A sprung lever presses a drive roller against a large disc. The lever swings on a 20 mm pin. One end of the pin is held by a bracket; this part holds the other end.

From the pin's centre, x away from the roller and y toward the disc's axis:
- The space between bracket and cheek is 57.4 mm, for the lever and its bushes.
- A plate 25 mm thick and 80 mm wide, from x 35 to x 60, joins the bracket to the cheek's inner face.
- The disc, 500 mm in radius, turns in the same plane as the cheek. Its axis is at x −220, y 525. Keep at least 20 mm away.
- The lever bears on the pin with 3.8 kN and also twists it, as roller and springs press in different planes. Of this, the cheek's end takes about 1.0 kN along y and up to 0.7 kN along x.
- The pin must stay square to the lever and must be removable.

Yearly need: 1.

Held at one end only, the pin would tilt under the lever's twist, and the roller would tilt on the disc with it. The cheek takes 1.2 kN in all. The 20 mm pin ends 1.4 mm inside the cheek's outer face and is chamfered, so it bears on about 17 mm of the plate's 20. That is less than 4 MPa.

It is a laser-cut plate of S235, 90 × 80 mm, welded to the end of the joining plate and ending flush with it. The two corners near the roller are rounded to 30 mm. That leaves 20 mm of steel round the bore at the end, and keeps the cheek 30 mm from the disc.

Welding would pull a finished bore out of line. So the bore is reamed after welding, in one setting with the bracket's: first both to 19.98 mm, then the cheek's alone to 20 mm H7. The pin slides in the cheek and is gripped by the bracket, so it can be driven out.

The model, in CadQuery:

```python
"""Clevis cheek. x is measured from the roller's axis, so the pin's centre is at x = 220, y = 0; z runs from the outer face to the inner one."""

import cadquery as cq

LEVER_PIVOT = 220
LEVER_HALF = 30
PIVOT_D = 20
CLEVIS_HALF = 40
CLEVIS_CHEEK_T = 20
CLEVIS_WEB_T = 25

CLEVIS_WEB_X = LEVER_PIVOT + LEVER_HALF + 5

near, far = LEVER_PIVOT - LEVER_HALF, CLEVIS_WEB_X + CLEVIS_WEB_T

result = (
    cq.Workplane("XY")
    .moveTo((near + far) / 2, 0)
    .rect(far - near, 2 * CLEVIS_HALF)
    .moveTo(LEVER_PIVOT, 0)
    .circle(PIVOT_D / 2)
    .extrude(CLEVIS_CHEEK_T)
    .edges("|Z and <X")
    .fillet(30)
)
```
